- Lets the owner add an upright 2.4 GHz aerial at the rear left corner of a drone's top plate.
- Datum: the M3 screw at that corner, on the plate's top face; x forward, y left, z up.
- The plate is 2 mm thick. Its side runs at y 6; from (-1, 6) its edge slants to (-13.5, -6), with a rounded corner.
- The one screw is an M3 x 10 with a head 5.7 mm across, in a thread 7 mm deep below the plate (the plate's other screws, 6 mm long, are too short here). Nothing else may be drilled.
- Aerial: T-shaped, with a soft hub 4.6 mm across and 30 mm long to be held upright, and a stub with its lead at the middle, which reaches 6.5 mm from the hub's axis. It is at most 80 mm from tip to tip, as the ground lies 45.6 mm below the datum when the drone stands. It is fitted and removed by hand.
- A propeller's tips pass at y 15.3, level with the space just below the plate. Stay 5 mm clear.
- Wind and vibration only.
- 1,000 a year.

With a single screw, the holder could swing into the propeller. The plate's edge has to stop it, so a 2 mm lip follows both the side and the slanted end, with 0.25 mm of play. It blocks turning either way.

The lug is 3.5 mm thick. The screw's head sinks 1.3 mm into it and clamps on a 2.2 mm floor.

A slim column outside the plate runs from z -18 to 12.5 and carries two eyes, each 7 mm tall, with 16.5 mm between them. Their 4.4 mm bores squeeze the soft hub. The aerial goes in from below: its stub passes a 3.9 mm mouth in the lower eye, and a turn then catches it between the eyes. The mouth faces the propeller, where the stub would reach y 12.8, 2.5 mm from the blade tips. So the owner must turn it at least a quarter, to the rear, and lead its cable in under the plate.

As drawn, nothing of the holder reaches past y 9.8, which leaves 5.5 mm to the blade tips. But the screw tightens clockwise, and the play at the lip and in the 3.4 mm hole lets it drag the holder round by about 6°. The lower eye would then reach y 11.1 and leave only 4.2 mm. That misses the 5 mm, and pressing the holder inward while tightening would leave only the screw's grip to keep it there. So the lower eye and the column below the plate must lose 1 mm on their outer side, where the eye's jaws only guide the stub in. At the end of its play the eye then reaches y 10.1 and leaves 5.2 mm. Until that is changed, the owner must press the eyes in toward the plate while tightening the screw. A rib braces the upper part of the column to the lug. The shape has undercuts and the load is light, so I print it in PA12.

CAD program (FreeCAD, mm):

```python
"""Antenna holder. Holds a short 2.4 GHz T antenna upright. The origin lies on the top plate, on its screw."""

import math

import FreeCAD as App
import Part
from FreeCAD import Vector

BODY_W = 45
TOP_T = 2
TAIL_POST = (-94.5, 16.5)
TOP_HALF = [(-84, 4.5, 4), (-108, 6.5, 1.5), (-108, 10.5, 1.5), (-95.5, BODY_W / 2, 5), (96.5, BODY_W / 2, 4), (96.5, 14, 3), (83, 10.5, 2.5)]
PRINT_PLAY = 0.25
T_HUB_D = 4.6
CLIP_BORE, CLIP_MOUTH = T_HUB_D - 0.2, 3.9  # the clips squeeze the antennas' soft hubs
HEAD_ROOM_D = 6.2
LUG_T, LUG_FLOOR, UPRIGHT_EYE, UPRIGHT_EYE_W, UPRIGHT_Z = 3.5, 2.2, (-9, 6.3), 7, (-18, 12.5)


def polygon(points):
    """A flat face through the 3D points."""
    points = [Vector(*p) for p in points]
    return Part.Face(Part.makePolygon(points + points[:1]))


def rounded(corners):
    """A face with a closed outline through corners (x, y, radius)."""
    points = [Vector(c[0], c[1], 0) for c in corners]
    bends = []
    for i, corner in enumerate(points):
        radius = corners[i][2]
        back = (points[i - 1] - corner).normalize()
        ahead = (points[(i + 1) % len(points)] - corner).normalize()
        half_angle = back.getAngle(ahead) / 2
        setback = radius / math.tan(half_angle)
        middle = corner + (back + ahead).normalize() * (radius / math.sin(half_angle) - radius)
        bends.append((corner + back * setback, middle, corner + ahead * setback))
    edges = []
    for i, (start, middle, end) in enumerate(bends):
        if corners[i][2]:
            edges.append(Part.Arc(start, middle, end).toShape())
        edges.append(Part.LineSegment(end, bends[(i + 1) % len(bends)][0]).toShape())
    return Part.Face(Part.Wire(edges))


def both_sides(half):
    return [(x, -y, r) for x, y, r in half] + half[::-1]


(x, y), (bottom, top) = UPRIGHT_EYE, UPRIGHT_Z
plate = rounded(both_sides(TOP_HALF)).makeOffset2D(PRINT_PLAY).extrude(Vector(0, 0, -TOP_T))
plate.translate(Vector(-TAIL_POST[0], -TAIL_POST[1], 0))

lug = rounded([(-4, 9.8, 0), (-4, -2, 1), (-2, -4, 1), (2, -4, 1), (4, -2, 1), (4, 9.8, 0)]).extrude(Vector(0, 0, LUG_T))

# a lip along the plate's side and its slanted end keeps it from turning either way
lip = polygon([(4, 0, 0), (4, 9.8, 0), (-6, 9.8, 0), (-6, 4.8, 0), (-9.2, 1.7, 0), (-7, -0.6, 0)])
lip = lip.extrude(Vector(0, 0, -TOP_T)).cut(plate)

web = polygon([(-6, 9.8, LUG_T), (2, 9.8, LUG_T), (-1, 9.8, top - 3), (-6, 9.8, top - 1)]).extrude(Vector(0, -3.4, 0))
post = Part.makeBox(2.5, 5, top - bottom, Vector(-6, 4.8, bottom))

r = UPRIGHT_EYE_W / 2
eye = rounded([(x - r, y - r, 1.2), (x + r, y - r, 1.2), (x + r, y + r, 1.2), (x - r, y + r, 1.2)])
eye = eye.extrude(Vector(0, 0, UPRIGHT_EYE_W))
eye = eye.cut(Part.makeCylinder(CLIP_BORE / 2, UPRIGHT_EYE_W, Vector(x, y, 0)))
eyes = [eye.translated(Vector(0, 0, z)) for z in (bottom, top - UPRIGHT_EYE_W)]

holder = lug.multiFuse([lip, web, post] + eyes).removeSplitter()

# the antenna goes in from below, its stub through the lower eye's mouth; turned, the stub is caught between the eyes
mouth = polygon([
    (x - CLIP_MOUTH / 2, y, bottom),
    (x + CLIP_MOUTH / 2, y, bottom),
    (x + CLIP_MOUTH / 2, y + 2.2, bottom),
    (x + 3.2, y + 5, bottom),
    (x - 3.2, y + 5, bottom),
    (x - CLIP_MOUTH / 2, y + 2.2, bottom),
]).extrude(Vector(0, 0, UPRIGHT_EYE_W))
holder = holder.cut(mouth)
holder = holder.cut(Part.makeCylinder(1.7, LUG_T))
holder = holder.cut(Part.makeCylinder(HEAD_ROOM_D / 2, LUG_T, Vector(0, 0, LUG_FLOOR)))

result = holder.removeSplitter()
Part.show(result)
```
